A belt drive on a robot's arm or neck lies in an open metal tray. Please design its cover, which keeps fingers and dust away from the belt and is what visitors see.

Take z = 0 on the tray's inner floor, origin on the large pulley's axis, seen from the cover's side. The tray's rim is at z = 20 and its wall is 3 thick. Its outside follows tangent arcs: (0, 0) R47, (-108, 34) R40, (-134, 128) R30, (-96, 148) R30, and a hollow about (16, 110) R63. The pulleys are the tallest things inside and reach z = 39. Under the large one, on the same axis, stands a gear unit 84 across, up to z = 27.

Screws can only come from below, through 3.4 holes in the floor at (-54, -10), (-146, 86), (-86, 162) and (-60, 102). The cover carries no load beyond a knock or a hand leaning on it. It is used indoors. We need 30 a year, and there is no money for a mould.

Thirty a year without a mould points to printing in nylon powder, PA12, then painting. That process also gives the long screw posts at no extra work.

The shell follows the tray's outline with a wall of 2.2. Its roof is 5.2 thick, at z = 46 outside and 40.8 inside, so the pulleys have 1.8 of air. The top edge is rounded 7 outside and 5 inside.

At the joint a lip 1.2 thick reaches 2 mm into the tray, with 0.3 play to its wall. It locates the cover and hides the gap, and it clears the gear unit by 0.5. A thicker band just above the joint carries the lip.

Four posts, 7.5 across, run from the roof down to the tray's floor. Each has a 2.3 hole, 10 deep, for a thread-forming screw from below. The posts also prop the roof when someone leans on it, and no screw shows from the cover's side.

Over the large pulley, though, the nearest post is 55 away, and this sets the roof's thickness. A roof of 2.2, like the wall, sags by 2 to 3 under 200 N from the heel of a hand, 40 across, even with its edge held fast 45 from the pulley's axis, and so rubs on the pulley. Toward the small pulley there is no wall at that distance. The roof is therefore reckoned as a long strip between walls 100 apart, with edges that can tilt freely and the whole load at its middle. With PA12 at 1700 MPa, its stiffness is 1700 x 5.2³ / (12 x 0.84) = 23,700 N mm, and it bends by 0.017 x 200 x 100² / 23,700 = 1.4, which the 1.8 of air allows. At 4.2 thick the same sum gives 2.7.

The model, in CadQuery:

```python
"""Right drive lid. Here the tray's inner floor is at z = 1, so every height is 1 more than in the brief.
The left lid is drawn first, and mirrored at the end."""

from math import asin, atan2, cos, dist, pi, sin
import cadquery as cq

TRAY_RIM = 21
LID_TOP = 47
ROOF_T = 5.2   # keeps the roof off the large pulley when a hand leans on it
TRAY_WALL = 3
TRAY_RIM_CIRCLES = [(0, 0, 47), (108, 34, 40), (134, 128, 30), (96, 148, 30), (-16, 110, -63)]
TRAY_SCREWS = [(54, -10), (146, 86), (86, 162), (60, 102)]


def wrap(z, circles):
    """The outline that runs anticlockwise round circles (u, v, r); a negative r is a hollow, 0 a corner."""
    ways = [
        atan2(b[1] - a[1], b[0] - a[0]) - asin((b[2] - a[2]) / dist(a[:2], b[:2]))
        for a, b in zip(circles, circles[1:] + circles[:1])
    ]
    sketch = cq.Workplane("XY").workplane(offset=z)
    for k, (u, v, r) in enumerate(circles):
        sweep = (ways[k] - ways[k - 1]) % (2 * pi) - 2 * pi * (r < 0)
        start, middle, end = (
            (u + r * sin(t), v - r * cos(t))
            for t in (ways[k - 1], ways[k - 1] + sweep / 2, ways[k])
        )
        sketch = sketch.lineTo(*start) if k else sketch.moveTo(*start)
        if r:
            sketch = sketch.threePointArc(middle, end)
    return sketch.close()


def inset(circles, by):
    return [(u, v, r - by) for u, v, r in circles]


def make_left_drive_lid():
    """The grey half of a teardrop, with a lip in the tray's rim."""
    shell = wrap(TRAY_RIM, TRAY_RIM_CIRCLES).extrude(LID_TOP - TRAY_RIM).faces(">Z").edges().fillet(7)
    cavity = (
        wrap(TRAY_RIM, inset(TRAY_RIM_CIRCLES, 2.2))
        .extrude(LID_TOP - ROOF_T - TRAY_RIM)
        .faces(">Z").edges().fillet(5)
    )
    lip_root = (
        wrap(TRAY_RIM, inset(TRAY_RIM_CIRCLES, 2)).extrude(2)
        .cut(wrap(TRAY_RIM, inset(TRAY_RIM_CIRCLES, 4.5)).extrude(2))
    )
    lip = (
        wrap(TRAY_RIM - 2, inset(TRAY_RIM_CIRCLES, TRAY_WALL + 0.3)).extrude(2)
        .cut(wrap(TRAY_RIM - 2, inset(TRAY_RIM_CIRCLES, 4.5)).extrude(2))
    )
    screws = cq.Workplane("XY", origin=(0, 0, 1)).pushPoints(TRAY_SCREWS)
    posts = screws.circle(7.5 / 2).extrude(LID_TOP - 3)
    holes = screws.circle(2.3 / 2).extrude(10)
    return shell.cut(cavity).union(lip_root).union(lip).union(posts).cut(holes)


result = make_left_drive_lid().mirror("YZ")
```
